The shaft of a 2,850 rpm motor takes up to 18 N·m from the rotor to a belt pulley, where the belts pull 600 N sideways 17.5 mm from its front end. Measured back from that end, it carries a 24 mm bore pulley 35 mm wide with a key 8 mm wide and 50 mm long, a 25 mm seal at 61.5 mm, 25 mm bearings 15 mm wide at 69 and 301 mm, a rotor core of 32 mm bore from 124 to 212 mm, a governor carrier of 30.4 mm bore from 251 to 257 mm, a collar of 30.3 mm bore that slides behind it up to a circlip at 282.7 mm, and a 20 mm bore fan with a flat from 324 to 349 mm, held by a circlip. A fixed grille stands at 361 mm, the rotor's air gap is 0.4 mm, and 50,000 are made a year.

Nearly every neighbour sits on a round seat, so the shaft is turned from C45 between 60 degree centres, and the seats of pulley, bearings and rotor are ground on the same centres.

Bending is greatest at the front bearing: 600 × 59 / (π × 25³ / 32) = 23 MPa, which is low for C45. Stiffness matters more, because of the air gap. Taken as 31.5 mm thick throughout, the shaft bows by 35,400 × 232² / (15.6 × 206,000 × 48,300) = 0.012 mm between its bearings.

From a 33.5 mm collar in front of the rotor the diameters step down rearward: 32.04, 31.5, 30.48, 30, 25 and 20 mm. Rotor, carrier, sliding collar, bearing and fan therefore each pass freely to their seats from the rear. Short ramps lead the rotor and bearings on to their tight seats, and the carrier grips a knurl.

The keyway is 4 mm deep and open at the front end. The tail stops at 354 mm, 7 mm short of the grille.

The part in CadQuery (millimetres):

```python
"""Shaft, lying along z with its front end at z = -100; the y in names and notes is a place along this z."""

import math
import cadquery as cq

FIRST_HOLE = 16
BEARING_D = 25
BEARING_W = 15
FRONT_BEARING_Y = -31
REAR_BEARING_Y = 201
CORE_Y = 24
CORE_L = 88
END_D = 24
END_Y = -100
SHOULDER_Y = FIRST_HOLE - 56
KEY_W = 8
KEY_H = 7
KEY_L = 50
KEY_DEEP = 4
CENTRE_HOLE, CENTRE_PILOT, CENTRE_DEEP = 4.25, 2, 4.5  # DIN 332 A, 60 degrees
BODY_D, STOP_D, STOP_L, ROTOR_BORE, CARRIER_BORE, GOVERNOR_D = 31.5, 33.5, 4, 32, 30.4, 30
SEAT_FIT = 0.01
ROTOR_FIT = 0.04
KNURL_FIT = 0.08
SEAT_RAMP = 1.5
FAN_D, FAN_FLAT, FAN_Y, FAN_L, FAN_PLAY, TAIL_Y = 20, 8.5, 224, 25, 0.2, 254
COLLAR_CLIP, FAN_CLIP = (28.6, 1.5, 5, 3.5), (19, 1.2, 4, 2.6)  # DIN 471 groove, thickness, lug, back
CARRIER_T = 6
CARRIER_Y = 151
FINGER_D = 4
FORK_PLAY = 0.3
SPRING_L = 17
COLLAR_WALL = 2.2
COLLAR_Y = CARRIER_Y + CARRIER_T + SPRING_L
GROOVE_W = FINGER_D + FORK_PLAY
COLLAR_CLIP_Y = COLLAR_Y + 2 * COLLAR_WALL + GROOVE_W


def shaft_parts(grind=0):
    """Diameter and y of the corners of each length of the shaft, from the pulley rearward; each seat has a ramp that leads its part on."""
    end, journal, seat = END_D + SEAT_FIT + grind, BEARING_D + SEAT_FIT + grind, ROTOR_BORE + ROTOR_FIT + grind
    shoulder, knurl, core_end, knurl_end = FRONT_BEARING_Y + BEARING_W, CARRIER_BORE + KNURL_FIT, CORE_Y + CORE_L, CARRIER_Y + CARRIER_T
    return {"front journal": [(end, END_Y), (end, SHOULDER_Y), (journal, SHOULDER_Y + SEAT_RAMP), (journal, shoulder)],
            "stop": [(BODY_D, shoulder), (BODY_D, CORE_Y - STOP_L), (STOP_D, CORE_Y - STOP_L), (STOP_D, CORE_Y)],
            "rotor seat": [(seat, CORE_Y), (seat, core_end), (BODY_D, core_end + SEAT_RAMP)],
            "governor": [(BODY_D, CARRIER_Y), (knurl, CARRIER_Y), (knurl, knurl_end - 1), (GOVERNOR_D, knurl_end), (GOVERNOR_D, REAR_BEARING_Y)],
            "rear journal": [(journal, REAR_BEARING_Y), (journal, FAN_Y - SEAT_RAMP), (journal - 0.8, FAN_Y)],
            "fan seat": [(FAN_D, FAN_Y), (FAN_D, TAIL_Y)]}


CLIP_GROOVES = [(COLLAR_CLIP_Y, COLLAR_CLIP), (FAN_Y + FAN_L + FAN_PLAY, FAN_CLIP)]

cone = (CENTRE_HOLE - CENTRE_PILOT) / 2 / math.tan(math.radians(30))
centre = [(CENTRE_HOLE / 2, 0), (CENTRE_PILOT / 2, cone), (CENTRE_PILOT / 2, CENTRE_DEEP - 0.3 * CENTRE_PILOT), (0, CENTRE_DEEP)]
profile = [*[(r, END_Y + deep) for r, deep in centre[::-1]],
           *[(d / 2, y) for part in shaft_parts().values() for d, y in part],
           *[(r, TAIL_Y - deep) for r, deep in centre]]

shaft = (
    cq.Workplane("XZ")
    .polyline(profile)
    .close()
    .revolve(360, (0, 0, 0), (0, 1, 0))
    .faces("<Z or >Z")
    .edges("%CIRCLE")
    .filter(lambda e: e.radius() > CENTRE_HOLE)
    .chamfer(1)
)

for y, (groove, thick, *_) in CLIP_GROOVES:
    shaft = shaft.cut(
        cq.Workplane("XY", origin=(0, 0, y)).circle(BODY_D).circle(groove / 2).extrude(thick + 0.1)
    )

keyway = (
    cq.Workplane("YZ", origin=(END_D / 2 - KEY_DEEP, 0, END_Y))
    .slot2D(2 * KEY_L, KEY_W, 90)
    .extrude(KEY_H)
)
fan_flat = cq.Workplane("XY", origin=(FAN_FLAT, 0, FAN_Y)).box(
    FAN_D, FAN_D, TAIL_Y - FAN_Y, centered=(False, True, False)
)

result = shaft.cut(keyway).cut(fan_flat)
```
